The hinge that joins a sewer robot to its tether needs a top plate. It seats the screw that holds the upper swivel pin, and gives a smooth top on which loose hoses and the manhole's rim can rub.

Datum: the swivel axis on the block's flat top. The block is 72 mm wide, has its front face 80 mm forward and ends 27.5 mm behind the axis in a rounded nose. A hinge tongue, 36 mm wide and level with the top, runs on forward from that face. The pin's end, tapped M5, lies 8.5 mm below the top, under a clearance hole. A second M5 thread is on the centre line, 59 mm forward.

The whole joint folds up by 90 degrees, and its front face then comes within 0.5 mm of the next body, so the plate may not stand forward of that face. The tether's pull goes through the pins, not through this plate. Sewage and knocks are normal. Make 60 a year.

Two flush screws and a smooth top are all this plate must offer, so it stays a plain piece of plate. It is 316 stainless, which stands scraping in sewage without a coat, milled from both sides.

The outline repeats the block's without the tongue, with the front edge level with its face so that the fold stays free. At 7 mm thick, the M5 countersinks go 2.9 mm deep and leave about 4 mm under the heads. The rear screw passes plate and block, a grip of 15.5 mm, and draws the swivel pin up; the front one stops the plate from turning.

A 3 mm bevel runs round the whole upper edge. Hoses that loop over the joint slide on it, and the rim of a manhole doesn't catch. The bevelled face is milled first; then the plate is turned over and faced to thickness. Tumbling takes off the remaining sharp edges.

CAD program (build123d, mm):

```python
"""Joint lid.

x runs to the rear and z up; the swivel axis is at x = 379, and the block's flat top at z = 43.
"""

import math
from dataclasses import dataclass
from build123d import *

PITCH = {2: 0.4, 3: 0.5, 4: 0.7, 5: 0.8, 6: 1, 8: 1.25}
CLEARANCE = {2: 2.4, 3: 3.4, 4: 4.5, 5: 5.5, 6: 6.6, 8: 9}
COUNTERBORE = {3: 6, 4: 7.6, 5: 9.5, 6: 11, 8: 14}
X, Y, Z = Vector(1, 0, 0), Vector(0, 1, 0), Vector(0, 0, 1)
BOTH = (-1, 1)
ROLL_ANGLE, ARM_ANGLE, HEAD_LEAN = 31, 15.5, 2
AXLE_Z = -17
FOLD_FACE = 299
JOINT_W = 36
JOINT_SEAM = 43
JOINT_TOP = 50
SWIVEL_X = 379
SWIVEL_R = 27.5
LIFT_AT = (-365, -37)
ARM_L = 255
MODULE = 2
BIG = 44
SMALL = 20
DROP, SWING = MODULE * (BIG + SMALL), 3 * MODULE * SMALL
SWING_ANGLE = 31
WHEEL_D = 104
AXIS_Z = WHEEL_D / 2 + SWING * math.cos(math.radians(SWING_ANGLE)) + DROP - AXLE_Z


def sin(degrees):
    return math.sin(math.radians(degrees))


def cos(degrees):
    return math.cos(math.radians(degrees))


def outline(points):
    """A closed sketch through (u, v) or (u, v, corner)."""
    corners = []
    for k, point in enumerate(points):
        here, size = Vector(point[:2]), point[2] if len(point) > 2 else 0
        back, on = ((Vector(points[(k + n) % len(points)][:2]) - here).normalized() for n in BOTH)
        half = back.get_angle(on) / 2
        leg = size * cos(half) / sin(half) if size > 0 else -size
        crown = here + (back + on).normalized() * (size / sin(half) - size) if size > 0 else None
        corners.append((here + back * leg, crown, here + on * leg))
    edges = []
    for (start, crown, end), following in zip(corners, corners[1:] + corners[:1]):
        if (end - start).length > 1e-6:
            edges.append(Edge.make_three_point_arc(start, crown, end) if crown is not None else Edge.make_line(start, end))
        if (following[0] - end).length > 1e-6:
            edges.append(Edge.make_line(end, following[0]))
    face = Face(Wire(edges))
    return face if face.normal_at().Z > 0 else -face


def paired(points):
    """An outline from its half at +v, mirrored."""
    return outline(points + [(u, -v, *corner) for u, v, *corner in reversed(points)])


def across(axis, at):
    """The sketch plane across an axis: (y, z) for X, (x, z) for Y, (x, y) for Z."""
    return Plane(axis * at, x_dir=Y if axis == X else X, z_dir=-Y if axis == Y else axis)


def pad(sketch, axis, start, end, mode=Mode.ADD):
    faces = sketch if isinstance(sketch, list) else sketch.faces()
    extrude([across(axis, start) * face for face in faces], end - start, dir=axis, mode=mode)


def half_section(profile, way, through):
    radial = Y if abs(way.X) > 0.9 else X - way * way.X
    return Plane(through, x_dir=radial, z_dir=radial.cross(way)) * outline([(d / 2, *rest) for d, *rest in profile])


def holes(points, way, profile):
    """Holes of one profile of (diameter, depth), sunk along a way."""
    closed = [(0, profile[0][1]), *profile] + ([(0, profile[-1][1])] if profile[-1][0] else [])
    add([Solid.revolve(half_section(closed, way, at), 360, Axis(at, way)) for at in points], mode=Mode.SUBTRACT)


def point(d, depth):
    """The end of a hole that a 140 degree drill leaves."""
    return [(d, depth), (0, depth + d / 2 * sin(20) / cos(20))]


def drill(points, way, d, depth, blind=False):
    holes(points, way, [(d, 0)] + (point(d, depth) if blind else [(d, depth)]))


def tap(points, way, d, depth, pitch=None):
    pitch = pitch or PITCH[d]
    core = round(d - pitch, 1)
    holes(points, way, [(d, 0), (d, depth), (core, depth), *point(core, depth + 2 * pitch)])


def bevel(piece, axis, at, size, mouth=False):
    """Chamfers the rim of the face that lies across an axis, or the mouth of its one pocket."""
    face = next(f for f in piece.faces().filter_by(Axis((0, 0, 0), axis)) if abs(f.center().dot(axis) - at) < 1e-3)
    chamfer((face.inner_wires()[0] if mouth else face.outer_wire()).edges(), size)


@dataclass
class Screws:
    """Like screws: where their heads bear, the way of their shanks, and how thick the work is that they clamp."""
    kind: str
    d: int
    length: int
    grip: float
    way: Vector
    points: list
    sealed: bool = False       # on a sealing ring

    @property
    def name(self):
        return f"{self.kind} screw M{self.d}x{self.length}"

    @property
    def mouths(self):
        return [Vector(at) + self.way * self.grip for at in self.points]

    @property
    def tap_depth(self):
        return math.ceil(2 * (self.length - self.grip + 1.5 * PITCH[self.d])) / 2

    def clear(self, sunk=0):
        wide, head = CLEARANCE[self.d], 2.24 * self.d
        mouth = [(COUNTERBORE[self.d], -sunk), (COUNTERBORE[self.d], 0), (wide, 0)] if sunk else [(wide, 0)]
        holes(self.points, self.way, ([(head, 0), (wide, (head - wide) / 2)] if self.kind == "Countersunk" else mouth) + [(wide, self.grip)])

    def tap(self):
        tap(self.mouths, self.way, self.d, self.tap_depth)

    def tap_through(self, depth):
        drill(self.mouths, self.way, self.d, depth)

    def threads(self, depth, frame=Location()):
        """The tapped holes of a bought unit that is drawn in that frame."""
        ends = [[tuple((frame.inverse() * Pos(at + self.way * deep)).position) for deep in (0, depth)] for at in self.mouths]
        return [{"male": False, "d": self.d, "pitch": PITCH[self.d], "from": a, "to": b} for a, b in ends]


JOINT_LID_SCREW = Screws("Countersunk", 5, 16, JOINT_TOP - JOINT_SEAM, -Z, [(320, 0, JOINT_TOP)])
SWIVEL_SCREW = Screws("Countersunk", 5, 25, 15.5, -Z, [(SWIVEL_X, 0, JOINT_TOP)])
BODY = Pos(0, 0, AXIS_Z)
ROLL = BODY * Rot(ROLL_ANGLE, 0, 0)
ARM = ROLL * Pos(LIFT_AT[0], 0, LIFT_AT[1]) * Rot(0, ARM_ANGLE, 0)
HEAD = ARM * Pos(-ARM_L, 0, 0) * Rot(0, HEAD_LEAN - ARM_ANGLE, 0)


def joint_plan():
    tip, flank_y = SWIVEL_X + SWIVEL_R, SWIVEL_R * sin(22.5) / cos(22.5)
    return paired([(FOLD_FACE, JOINT_W, 6), (tip + flank_y - JOINT_W, JOINT_W, 14), (tip, flank_y, SWIVEL_R)])


def head(*points):
    return "head", HEAD, *points


with BuildPart() as lid:
    pad(joint_plan(), Z, JOINT_SEAM, JOINT_TOP)
    bevel(lid, Z, JOINT_TOP, 3)
    SWIVEL_SCREW.clear()
    JOINT_LID_SCREW.clear()

result = lid.part
```
